Design the support between a boat's hull and the heel of the skid it stands on. Take the ground as zero height, and measure forward from the transom.

- Hull: a 6 mm doubler, 90 wide, with its underside at 216. It runs from 27 to 227 forward.
- Skid: 25 mm tube, 3 mm wall, on the centre line. From 110 behind the transom it lies flat on the ground, then climbs at 20°. The two straight lines of its crown meet 59 forward, rounded by a bend of 100 radius on the tube's centre line.
- Thruster: its nose comes to 34 forward at height 115. The guard behind it comes to 4 forward, no lower than 32; screw heads stand 2 proud.
- A 70 x 35 x 15 anode with two M6 holes 40 apart must be mounted here, in metal contact and under water.

Loads on the ramp: 250 N sideways at the ground, and 350 N up on the skid's tail. 200 a year.

Sideways drag decides this part: 250 N at the ground, 216 below the doubler, is 54 N m at the upper weld. A plate 165 long and 6 thick has a modulus of 990 mm³, so it sees 55 MPa. At 3 mm it would see about 220, beyond what 5052 bears. It is laser-cut flat and welded to both neighbours.

The upper part runs from 45 to 210 forward of the transom, inside the doubler's length and 11 ahead of the thruster's nose. Its lower edge follows the tube's crown, with a radius of 87.5 through the bend.

The tail would be long if the plate stopped at 45. So a low toe runs on under the nose to 10 forward, tapering to a height of 10. That leaves 120 of free tail: 350 N × 120 mm = 42 N m, or 41 MPa in the tube.

Two 6.6 holes at height 160 carry the anode. Its seat is masked from paint to keep metal contact.

CAD program (build123d, mm):

```python
"""Aft skid web. y runs aft, with the transom at y = 1780; z runs up from the ground."""

import math
from build123d import *

DOUBLER = 6
CLEAR = {3: 3.4, 4: 4.5, 5: 5.5, 6: 6.6, 8: 9}  # ISO 273 medium
KEEL = 222
SKID_D = 25
SKID_R = 100
SKID_TIP, SKID_SLOPE = (230, 210), 5.3
SKID_KNEE, SKID_DROP, SKID_END = 1500, 20, 1890
SKID_WEBS = {"fore": (290, 480), "middle": (1000, 1080), "aft": (1570, 1735)}
SKID_TOE = (35, 10)
ANODE_Z = 160
ANODE_PITCH = 40
X = Vector(1, 0, 0)
Y = Vector(0, 1, 0)


def cos(angle):
    return math.cos(math.radians(angle))


def tan(angle):
    return math.tan(math.radians(angle))


def holes(plane, points, d, reach=2 * DOUBLER):
    """Cuts round holes through what lies within reach of the plane."""
    with BuildSketch(plane) as pattern:
        with Locations(*points):
            Circle(d / 2)
    extrude(pattern.sketch, reach, both=True, mode=Mode.SUBTRACT)


def skid_line():
    """The skid's centre line, as points (y, z)."""
    knee = SKID_TIP[1] - (SKID_KNEE - SKID_TIP[0]) * tan(SKID_SLOPE)
    return [SKID_TIP, (SKID_KNEE, knee), (SKID_KNEE + (knee - SKID_D / 2) / tan(SKID_DROP), SKID_D / 2), (SKID_END, SKID_D / 2)]


ANODE_SCREWS = [(-ANODE_PITCH / 2, 0), (ANODE_PITCH / 2, 0)]


def skid_crest(y):
    slope = SKID_SLOPE if y < SKID_KNEE else SKID_DROP
    return y, skid_line()[1][1] - (y - SKID_KNEE) * tan(slope) + SKID_D / 2 / cos(slope)


(fore, aft), (toe, tip), top = SKID_WEBS["aft"], SKID_TOE, KEEL - DOUBLER
heel = skid_line()[2][0] + SKID_D / 2 * tan(SKID_DROP / 2)
with BuildPart() as part:
    with BuildSketch(Plane.YZ) as outline:
        Polygon(skid_crest(fore), (heel, SKID_D), (aft + toe, SKID_D), (aft + toe, SKID_D + tip), (aft, SKID_D + tip + toe), (aft, top), (fore, top), align=None)
        fillet(outline.vertices().sort_by_distance((heel, SKID_D))[0], SKID_R - SKID_D / 2)
    extrude(amount=DOUBLER / 2, both=True)
    holes(Plane((0, (fore + aft) / 2, ANODE_Z), Y, X), ANODE_SCREWS, CLEAR[6])

result = part.part
```
